A robot arm's base has a connector box behind it, and this panel closes it and carries everything that plugs in. The datum is the panel's centre, seen from outside, x right and y up. The box face is 122 x 105 mm, from y = -53 to 52, open over 102 x 86, with M4 threads at (±53, ±45).

- Power receptacle at (18, -22): 30 mm shell, M3 screws on a 30 mm square, flange 39 square.
- Signal receptacle at (-20, -22): 24 mm shell, M3 on a 24 mm square, flange 33 square.
- Air union at (-44, -22): M9 thread.
- Earth lug inside at (44, -8): M4 screw.
- Back-up battery and its board, together 90 x 34 mm, centred on (0, 20). They come out from outside on their own 108 x 40 mm cover, held by M3 screws at (±50, 20).

Plugs are pushed and pulled by hand. Indoor use; 200 a year.

Everything here is a hole in a flat plate, so I laser cut it from S235 sheet and tap it in a jig. Zinc plating keeps it from rusting and lets the earth lug make contact.

The sheet is 5 mm thick because it holds the threads itself: at least eight turns for the M3 screws, nearly seven for the M4 earth screw. No loose nuts are needed behind the receptacles, where the leads crowd.

The outline is 118 x 102 mm, 1 to 2 mm inside the box's edges. The window is 92 x 36 mm, which passes the battery and board with 1 mm around them and leaves the cover an 8 mm rim at each end for its screws. The shells get 0.5 mm of play, since their flanges locate them. Between the window and the nearest receptacle thread 7.5 mm of steel remains.

CAD program (build123d, mm):

```python
"""Connector panel."""

import math
from typing import NamedTuple
from build123d import *

LEAD = 0.5  # lead-in chamfer
PITCH = {3: 0.5, 4: 0.7, 5: 0.8, 6: 1, 8: 1.25, 9: 0.75, 10: 1.5, 16: 2}
CLEAR = {3: 3.4, 4: 4.5, 5: 5.5, 6: 6.6, 8: 9, 10: 11}


def at_z(z):
    return Plane.XY.offset(z)


def polar(r, angle):
    return r * math.cos(math.radians(angle)), r * math.sin(math.radians(angle))


def ring(count, pcd, first=None):
    return [polar(pcd / 2, (180 / count if first is None else first) + 360 * k / count) for k in range(count)]


def four(u, v, centre=(0, 0)):
    return [(centre[0] + a * u, centre[1] + b * v) for a, b in ((1, 1), (-1, 1), (-1, -1), (1, -1))]


def oblong(u0, u1, v0, v1, r):
    return [(u1 - r, v0 + r, r), (u1 - r, v1 - r, r), (u0 + r, v1 - r, r), (u0 + r, v0 + r, r)]


def normal(a, b):
    """Angle of the outward normal on the tangent from circle a to circle b."""
    return math.degrees(math.atan2(b[1] - a[1], b[0] - a[0]) - math.acos(max(-1, min(1, round((a[2] - b[2]) / math.dist(a[:2], b[:2]), 12)))))


def rim(circle, angle, inset=0):
    du, dv = polar(circle[2] - inset, angle)
    return circle[0] + du, circle[1] + dv


def corners(points):
    """Circles for an anticlockwise polygon whose corners are (u, v) or (u, v, radius)."""
    circles = []
    for before, (u, v, *r), after in zip(points[-1:] + points[:-1], points, points[1:] + points[:1]):
        a, b = normal((*before[:2], 0), (u, v, 0)), normal((u, v, 0), (*after[:2], 0))
        turn = (b - a + 180) % 360 - 180
        radius = math.copysign(r[0], turn) if r else 0
        circles.append((*rim((u, v, -radius / math.cos(math.radians(turn / 2))), a + turn / 2), radius))
    return circles


def wrap(circles, inset=0):
    """For each circle of an outline: where the outline meets it, the middle of its arc, and where it leaves."""
    spans = []
    for before, circle, after in zip(circles[-1:] + circles[:-1], circles, circles[1:] + circles[:1]):
        a, b = normal(before, circle), normal(circle, after)
        turn = (b - a) % 360 if circle[2] >= 0 else -((a - b) % 360)
        spans.append([rim(circle, a + turn * t, inset) for t in (0, 0.5, 1)])
    return spans


def outline(circles, plane=Plane.XY, inset=0):
    """The sketch inside a band laid anticlockwise round circles (u, v, r); a negative r is a hollow."""
    spans, edges = wrap(circles, inset), []
    for (start, middle, end), after in zip(spans, spans[1:] + spans[:1]):
        if math.dist(start, middle) > 1e-4:
            edges.append(Edge.make_three_point_arc(start, middle, end))
        if math.dist(end, after[0]) > 1e-3:
            edges.append(Edge.make_line(end, after[0]))
    return plane * Face(Wire(edges))


class Holes(NamedTuple):
    """Like holes in a face. kind: drill, flat (bottom), ream, bore (a seat with lead-in), tap (blind) or tap through. way -1 enters from behind the plane."""
    plane: Plane
    points: list
    kind: str
    d: float
    depth: float
    way: int = 1
    lead: float = LEAD

    def mouths(self, lift=0):
        return [Plane(self.plane.from_local_coords((u, v, self.way * lift)), self.plane.x_dir, self.plane.z_dir * self.way) for u, v in self.points]

    def seats(self, frame=Pos(), lift=0):
        return [frame * mouth.location for mouth in self.mouths(lift)]

    def threads(self):
        return [{"male": False, "d": self.d, "pitch": PITCH[self.d], "from": list(a.origin), "to": list(b.origin)} for a, b in zip(self.mouths(), self.mouths(-self.depth))]

    @property
    def drilled(self):
        return self.depth + 3 * PITCH[self.d] if self.kind == "tap" else self.depth


def sink(*patterns):
    """Cuts patterns of holes into the part that is being built."""
    for holes in patterns:
        r, floor = holes.d / 2, [(0, -holes.depth)]
        if holes.kind == "tap":
            core = r - PITCH[holes.d] / 2
            floor = [(0, -holes.drilled), (core, -holes.drilled), (core, -holes.depth)]
        mouth = [(r, -holes.lead), (r + holes.lead, 0)] if holes.kind == "bore" else [(r, 0)]
        cutter = Solid.revolve(outline(corners([*floor, (r, -holes.depth), *mouth, (0, 0)]), Plane.XZ), 360, Axis.Z)
        add([cutter.moved(seat) for seat in holes.seats()], mode=Mode.SUBTRACT)


BULKHEAD_HOLE = 9.2
PANEL_W, PANEL_H, PANEL_T = 118, 102, 5
PANEL_POINTS = four(53, 45)
RECEPTACLES, RECEPTACLE_SHELLS = [(18, -22), (-20, -22)], (30, 24)  # power and signals differ in shell, gender and key, so neither takes the other's plug
UNION_AT, EARTH_AT = (-44, -22), (44, -8)
CELL_COVER_AT, CELL_COVER_T, CELL_WINDOW, CELL_COVER = (0, 20), 3, (46, 18), (54, 20)  # cell and board come out on a cover of their own; half sizes


def pierced(thickness, points, d, kind="drill"):
    return Holes(at_z(thickness), points, kind, d, thickness)


PANEL_EDGE = oblong(-PANEL_W / 2, PANEL_W / 2, -PANEL_H / 2, PANEL_H / 2, 7)
UNION_HOLE = pierced(PANEL_T, [UNION_AT], BULKHEAD_HOLE)
PANEL_HOLES = [pierced(PANEL_T, PANEL_POINTS, CLEAR[4]), *[pierced(PANEL_T, [centre], shell + 0.5) for centre, shell in zip(RECEPTACLES, RECEPTACLE_SHELLS)], UNION_HOLE]
RECEPTACLE_TAPS = pierced(PANEL_T, [p for centre, shell in zip(RECEPTACLES, RECEPTACLE_SHELLS) for p in four(shell / 2, shell / 2, centre)], 3, "tap through")
EARTH_TAP = Holes(Plane.XY, [EARTH_AT], "tap through", 4, PANEL_T, -1)
CELL_COVER_HOLES = pierced(CELL_COVER_T, ring(2, CELL_WINDOW[0] + CELL_COVER[0], 0), CLEAR[3])
CELL_COVER_TAPS = pierced(PANEL_T, [(u, CELL_COVER_AT[1]) for u, _ in CELL_COVER_HOLES.points], 3, "tap through")
PANEL_WINDOW = [(u, v, 2) for u, v in four(CELL_WINDOW[0] - 2, CELL_WINDOW[1] - 2, CELL_COVER_AT)]
PANEL_TAPS = [RECEPTACLE_TAPS, CELL_COVER_TAPS, EARTH_TAP]

with BuildPart() as part:
    extrude(outline(PANEL_EDGE), PANEL_T, dir=(0, 0, 1))
    extrude(outline(PANEL_WINDOW), PANEL_T, dir=(0, 0, 1), mode=Mode.SUBTRACT)
    sink(*PANEL_HOLES, *PANEL_TAPS)

result = part.part
```
